Two arms carry the ends of a street sweeper's main broom. A cross member ahead of the broom joins them and rocks about its middle to follow the road.

- Each end is welded to an upright steel plate; these plates' inner faces are 1,716 mm apart.
- Datum: the member's axis at mid-length. A steel sleeve, 50 mm across, passes through it fore and aft at that point and is welded in. It carries the member.
- Each arm hangs up to 1.2 kN on its end, acting 540 mm behind the axis. Allow three times that on bumps.
- Two fixed hangers stand 66 mm ahead of the axis, near the middle.
- A spring, 50 mm across, presses down with 1 kN on the member's top, 290 mm left of the middle. It stands round a 32 mm peg that is welded on there. It balances the heavier right arm.
- Outdoors, with flying grit.
- 40 a year.

The member bends and twists at once, which calls for a closed section, and flat faces make the welds simple. I saw it from 70 × 70 × 5 box tube in S355, 1,716 mm long.

A 50.4 mm hole goes through the front and rear walls at the middle, where bending is greatest. With the walls so reduced and the corners rounded, about 21.9 cm³ of section modulus is left. The heavier arm gives 1.2 kN × 0.87 m = 1.04 kN·m, which is 48 MPa, or 143 on bumps. The welded sleeve puts some strength back, but I don't count on it. A hole of the sleeve's own 50 mm would leave no play to slide the sleeve through both walls, so I give it 0.4 mm more.

That arm also twists its half with 648 N·m. This makes 648,000 / (2 × 65² × 5) = 15 MPa of shear, or 46 on bumps. The front face lies 35 mm ahead of the axis, so 31 mm remains to the hangers. The spring gets a flat top to stand on, 55 mm wide between the rounded corners.

The part in FreeCAD (millimetres):

```python
"""Yoke tube. It runs along z from its left end at z = 0, with x forward and y up; the brief's datum lies at z = 858."""

import FreeCAD as App
import Part
from FreeCAD import Vector

ARM_X = 873
ARM_T = 15
YOKE = (70, 70, 5)
SLEEVE = (50, 130)
X = Vector(1, 0, 0)


def rounded_bar(width, height, radius, length):
    """A bar along z, centred on the axis, with its four long edges rounded."""
    bar = Part.makeBox(width, height, length, Vector(-width / 2, -height / 2, 0))
    long_edges = [e for e in bar.Edges if abs(e.CenterOfMass.z - length / 2) < 0.001]
    return bar.makeFillet(radius, long_edges)


def box_tube(size, length):
    width, height, wall = size
    outer = rounded_bar(width, height, 1.5 * wall, length)
    inner = rounded_bar(width - 2 * wall, height - 2 * wall, 0.5 * wall, length)
    return outer.cut(inner)


length = 2 * (ARM_X - ARM_T)

sleeve_hole = Part.makeCylinder((SLEEVE[0] + 0.4) / 2, 100, Vector(-50, 0, length / 2), X)
result = box_tube(YOKE, length).cut(sleeve_hole)  # the sleeve slides through both walls
Part.show(result)
```
